- Drives the crank gear of a lift that raises 600 kg racks, in both directions, many times an hour.
- Mating gear: 60 teeth, module 2, 20 degree spur, 25.4 mm wide, 82 mm from the pinion's axis.
- Reducer shaft: 20 mm in diameter, 29.6 mm long from its shoulder, with a 6 × 6 × 28 mm key and an M6 tapped hole in its end. The gear's near face is level with the shoulder.
- Torque on the pinion: 104 N m in the hardest part of a lift, 132 N m at the motor's rating.
- Slow: about one turn in a 3 s stroke.
- Occasional grease, some dust.
- 600 a year.

Centre distance and module fix the tooth count: 82 mm is 41 modules, so 82 teeth in all, less 60, leaves 22. That is enough to hob without undercut.

The tooth force is 104 / 0.022 = 4.7 kN, or roughly 280 MPa at the tooth root over the gear's 25.4 mm. That calls for 42CrMo4, hardened. The bore is ground afterwards, to remove the distortion.

The face is 30 mm wide. It covers the whole gear and stands 0.4 mm past the shaft's end, so a washer and end screw clamp the pinion against the shoulder. The keyway reaches 12.8 mm from the axis and leaves 6.7 mm of steel under the teeth, more than three modules. The teeth are thinned by 0.1 mm for backlash.

The part in FreeCAD (millimetres):

```python
"""Lift pinion."""

import math
import FreeCAD as App
import Part
from FreeCAD import Vector

SIDES = (-1, 1)  # right, left


def cos(degrees):
    return math.cos(math.radians(degrees))


def polar(r, degrees):
    return Vector(r * cos(degrees), r * cos(degrees - 90), 0)


LEAD_IN = 0.5
MODULE = 2
BACKLASH = 0.1
PINION_TEETH = 22
PINION_W = 30
GEARBOX_SHAFT = 20
KEYS = {25: (8, 7, 4, 22), 20: (6, 6, 3.5, 28), 14: (5, 5, 3, 20)}  # DIN 6885: width, height, depth in the shaft, length


def turned(profile):
    """A solid of revolution about z from (radius, z) points."""
    points = [Vector(r, 0, z) for r, z in profile]
    face = Part.Face(Part.makePolygon(points + points[:1]))
    return face.revolve(Vector(0, 0, 0), Vector(0, 0, 1), 360)


def toothed(teeth):
    """Outline of a 20 degree spur gear, with a tooth on +x."""
    pitch = MODULE * teeth / 2
    base, root, tip = pitch * cos(20), pitch - 1.25 * MODULE, pitch + MODULE
    involute = lambda r: math.degrees(math.sqrt(max(r * r / base**2 - 1, 0)) - math.acos(min(base / r, 1)))
    half = lambda r: math.degrees((math.pi * MODULE / 2 - BACKLASH) / (2 * pitch)) + involute(pitch) - involute(r)
    foot = max(base, root)
    radii, edges = (foot, (foot + tip) / 2, tip), []
    for k in range(teeth):
        a, step = 360 * k / teeth, 360 / teeth
        for s in SIDES:
            flank = [Part.Arc(*[polar(r, a + s * half(r)) for r in radii]).toShape()]
            if root < foot:
                flank.append(Part.LineSegment(polar(root, a + s * half(root)), polar(foot, a + s * half(foot))).toShape())
            edges.extend(flank[::s])  # up the right flank, down the left
            if s < 0:
                edges.append(Part.Arc(polar(tip, a - half(tip)), polar(tip, a), polar(tip, a + half(tip))).toShape())
        edges.append(Part.Arc(polar(root, a + half(root)), polar(root, a + step / 2), polar(root, a + step - half(root))).toShape())
    return Part.Face(Part.Wire(edges))


def hub_keyway(shaft):
    """Width of a hub's keyway, and how far it reaches from the axis."""
    width, height, sunk, _ = KEYS[shaft]
    return width, shaft / 2 - sunk + height + 0.3


def keyed_bore(shaft, z0, z1):
    """A hub's bore with lead-ins, and its keyway toward +x."""
    r, (width, reach) = shaft / 2, hub_keyway(shaft)
    hole = turned([(0, z0), (r + LEAD_IN, z0), (r, z0 + LEAD_IN), (r, z1 - LEAD_IN), (r + LEAD_IN, z1), (0, z1)])
    return hole.fuse(Part.makeBox(reach, width, z1 - z0, Vector(0, -width / 2, z0)))


pinion = toothed(PINION_TEETH).extrude(Vector(0, 0, PINION_W))
pinion = pinion.cut(keyed_bore(GEARBOX_SHAFT, 0, PINION_W))

result = pinion
Part.show(result)
```
